Job: close the end of a roll-out battery tray and pass the batteries' push to a stop.

The tray is a channel of 3 mm mild steel, 371 mm wide outside, with sides 120 mm high and an outer bend radius of 7 mm. Use the underside of its floor as datum. Inside stand six batteries, 312 kg in all, with 3 mm of slack lengthwise, and none of that length may be lost. Outside, a flat steel bar 300 mm wide covers the end from the floor line to 55 mm up. There is 3.5 mm between the channel's end and this bar. In a sideways knock the pack pushes with 3 kN. The tray also runs between guides 374 mm apart, so nothing may stick out at the sides. Acid may drip. 240 a year.

Up to 55 mm the bar stands right behind this plate, which only passes the push on there. The 65 mm above the bar have to resist by bending. Even with the whole 3 kN spread over them, the moment at the bar's top edge is 3000 x 32.5 = 97,500 Nmm. Over the bar's 300 mm the section modulus is 300 x 3² / 6 = 450 mm³, so the stress is 217 MPa, below the 235 MPa at which mild steel yields. The welds to the tray's sides help and aren't counted. Mild steel of 3 mm is enough. It is the same sheet as the tray, so both take the weld evenly.

I set the plate against the end of the channel rather than between its sides. The batteries keep their full length, the weld runs along an outside corner, and 0.5 mm is left to the bar.

The outline is the channel's own: 371 mm wide and 120 mm high, with 7 mm radii at the bottom corners where the tray is bent. Nothing then stands out toward the guides. The top corners are square and finish level with the sides. It is laser-cut, welded, and powder-coated together with the tray.

The model, in CadQuery:

```python
"""Tray end."""

import cadquery as cq

SKIN = 2
PANEL = 3
GUARD = 4
PLATE = 6
BEND = {SKIN: 2.5, PANEL: 4, GUARD: 5, PLATE: 8}  # inside radius for each thickness
BATTERY = (302, 178, 406)
TRAY_H = 120
TRAY_Y = BATTERY[1] + 7.5

result = (
    cq.Workplane("XY")
    .box(PANEL, 2 * TRAY_Y, TRAY_H, centered=(True, True, False))
    .edges("|X and <Z")
    .fillet(BEND[PANEL] + PANEL)
)
```
